When a surge-protection disc overheats, this part must break its circuit. It links a copper arm, whose front face is at y −2.6 from z 2.4 to 6.4, to a hot boss 5 square, whose face is at y −1.8, z 27; both are centred on x −3 or extend past it, and a web lies level with the boss. The joint at the boss lets go at 138 °C, and the part must then move at least 3 mm away from it, towards −y, where there is room to y −7. Until then its edge at x 2 holds back a 1 thick shutter (y −1.9 to −2.9, z 19 to 36.7) that pushes towards −x with 4.5 N. It passes 30 kA pulses. 400,000 a year are needed, with z from the plug's underside and y from its middle.

The part is conductor and spring at once, so it is mill-hardened beryllium copper. It is drawn as it sits when held down by solder; the arm is formed to stand off when free.

From its bend at z 8.8 to the joint the arm is 18.2 mm long. Formed to stand off by 12°, it would rise 3.9 mm there when free; the room's limit stops its tip first, at about 3.4 mm of lift. At 0.3 mm thickness, holding it down costs 1.5 × 128,000 × 0.3 × 3.9/18.2² = 680 MPa, which hard strip can bear. Thicker strip would raise that in proportion.

It is 10 mm wide, which gives 3 mm² for the pulse and puts its edge at x 2, where the shutter waits. Only 0.2 mm of the flat arm stands in the shutter's way, so the tip is turned out by 0.9 mm to stop it surely.

The foot lies flat on the copper arm for welding. A joggle above it, with 0.8 mm inside radii, brings the strip back 0.8 mm to lie on the boss.

The part in FreeCAD (millimetres):

```python
"""Disconnect strip. Its edge and turned-out tip hold the shutter back until the solder melts and the strip springs off the boss"""

import FreeCAD as App
import Part
from FreeCAD import Vector

RIB = 1.2
BLADE_T = 0.8
DISC_T = 4
BACK_Y = 4.6
DISC_Y = BACK_Y - BLADE_T / 2 - DISC_T
WEB_Y = DISC_Y - BLADE_T - RIB
FRONT_Y = WEB_Y - BLADE_T / 2  # middle of the copper arm's thickness
JOINT_X = -3
STRIP_T = 0.3
STRIP_W = 10
STRIP_R = 0.8
STRIP_FOOT, STRIP_ARM = FRONT_Y - (BLADE_T + STRIP_T) / 2, WEB_Y - STRIP_T / 2
STRIP_PATH = [(STRIP_FOOT, 2.6), (STRIP_FOOT, 7), (STRIP_ARM, 8.8), (STRIP_ARM, 29.7), (STRIP_ARM - 0.9, 30.5)]
path = [Vector(JOINT_X - STRIP_W / 2, y, z) for y, z in STRIP_PATH]
thickness = STRIP_T
radius = STRIP_R
width = STRIP_W


def strip_side(offset):
    """Edges of one side of the strip, offset to the left of the path, with its bends rounded"""
    axis = Vector(1, 0, 0)
    bend = radius + thickness / 2
    edges = []
    start = path[0] + axis.cross((path[1] - path[0]).normalize()) * offset
    for a, b, c in zip(path, path[1:], path[2:]):
        m = axis.cross((b - a).normalize())
        n = axis.cross((c - b).normalize())
        r = bend if m.cross(n).x > 0 else -bend  # positive where the path turns left
        centre = b + (m + n) * (r / (1 + m.dot(n)))
        p1 = centre + m * (offset - r)
        p2 = centre + (m + n).normalize() * (offset - r)
        p3 = centre + n * (offset - r)
        edges.append(Part.LineSegment(start, p1).toShape())
        edges.append(Part.Arc(p1, p2, p3).toShape())
        start = p3
    end = path[-1] + axis.cross((path[-1] - path[-2]).normalize()) * offset
    edges.append(Part.LineSegment(start, end).toShape())
    return edges


left = strip_side(thickness / 2)
right = strip_side(-thickness / 2)
foot = Part.makeLine(right[0].Vertexes[0].Point, left[0].Vertexes[0].Point)
tip = Part.makeLine(left[-1].Vertexes[-1].Point, right[-1].Vertexes[-1].Point)
profile = Part.Face(Part.Wire(left + [tip] + right[::-1] + [foot]))
strip = profile.extrude(Vector(width, 0, 0))

result = strip
Part.show(result)
```
